We need the short post at each corner of a delivery vehicle's deck; 400 a year. It carries the sloping end of the side rail and one end of a cross rail.

Heights are from the deck top. The post stands upright on the deck. The sloping rail, 30 x 30 mm, leaves its top at 45 degrees toward the middle of the vehicle; the outer edge of that knee is at 137 mm. The cross rail, also 30 x 30 mm, butts against the post's side with its centre at 109 mm. Bought die-cast brackets join everything: each has an 8 mm wide locating tab and an M6 nut for a size 8 slot, and they sit on two neighbouring faces.

In an emergency stop on a wet deck the crates push the cross rail with 560 N, half to each post. The post lives outdoors.

The brackets and both rails settle the section: 30 x 30 mm slotted profile in 6063-T6, sawn to length and anodised against weather. An 8.2 mm slot in every face takes the 8 mm tabs, so one section serves all four corners and no hole has to be drilled.

The foot is cut square. The top is cut at 22.5 degrees, half of the 45 degree turn, so that post and sloping rail meet on equal faces. That makes the outer side 137 mm long and the inner side 124.6 mm. The cross rail's top is at 124 mm, so it still lies wholly against the post.

The crates' 280 N acts 109 mm up, which is 30.5 N m at the foot. Tipping over the post's outer edge, with the bracket's deck screw 54 mm away, this pulls that screw with about 565 N, little for an M6.

The model, in FreeCAD:

```python
"""Corner post, lying along x: its foot is at x = 0 and its longer, outer side faces +y. FRAME_TOP and SHOULDER_Z are heights above the ground."""

import FreeCAD as App
import Part
from FreeCAD import Vector
from math import cos, radians, tan

FRAME_TOP = 500
DECK_PROFILE_H = 15
DECK_T = 3
DECK_TOP = FRAME_TOP + DECK_PROFILE_H + DECK_T
PROFILE, SLOT_W, SLOT_LIP, SLOT_DEPTH, CORE_D = 30, 8.2, 2.2, 9, 6.8
SHOULDER_Z, SLOPE = 655, 45
MITRE = PROFILE / 2 * tan(radians(SLOPE / 2))
KNEE_Z = SHOULDER_Z - MITRE


def polygon(points, z=0):
    points = [Vector(x, y, z) for x, y in points]
    return Part.Face(Part.makePolygon(points + points[:1]))


def rounded_square(size, radius, x=0, y=0):
    half = size / 2
    flat = half - radius
    mid = flat + radius * cos(radians(45))
    side = [
        Part.makeLine(Vector(half, -flat, 0), Vector(half, flat, 0)),
        Part.Arc(Vector(half, flat, 0), Vector(mid, mid, 0), Vector(flat, half, 0)).toShape(),
    ]
    edges = [e.rotated(Vector(0, 0, 0), Vector(0, 0, 1), a) for a in (0, 90, 180, 270) for e in side]
    return Part.Face(Part.Wire(edges)).translated(Vector(x, y, 0))


def slot(face, half):
    """A slot 8 under the face at y = face; its chamber is 2 x half wide."""
    side = [(SLOT_W / 2, face + 1), (SLOT_W / 2, face - SLOT_LIP), (half, face - SLOT_LIP), (half, face - 5.2), (half - 3.8, face - SLOT_DEPTH)]
    return side + [(-x, y) for x, y in side[::-1]]


def rail_section():
    slot_face = polygon(slot(PROFILE / 2, 8.2)[::-1])
    cuts = [slot_face.rotated(Vector(0, 0, 0), Vector(0, 0, 1), a) for a in (0, 90, 180, 270)]
    cuts.append(Part.Face(Part.Wire(Part.makeCircle(CORE_D / 2))))
    for x in (-23.2 / 2, 23.2 / 2):
        for y in (-23.2 / 2, 23.2 / 2):
            cuts.append(rounded_square(3.6, 0.8, x, y))
    return rounded_square(PROFILE, 2).cut(cuts)


length = KNEE_Z - DECK_TOP
end = SLOPE / 2

# The section's x runs along y and its y along z
section = rail_section()
section.Placement = App.Placement(Vector(-PROFILE, 0, 0), App.Rotation(Vector(1, 1, 1), 120))
rail = section.extrude(Vector(length + 2 * PROFILE, 0, 0))

# Square at the foot, mitred at the knee
overhang = PROFILE * tan(radians(end))
outline = polygon([(0, -PROFILE), (length - overhang, -PROFILE), (length + overhang, PROFILE), (0, PROFILE)], -PROFILE)
rail = rail.common(outline.extrude(Vector(0, 0, 2 * PROFILE)))

result = rail
Part.show(result)
```
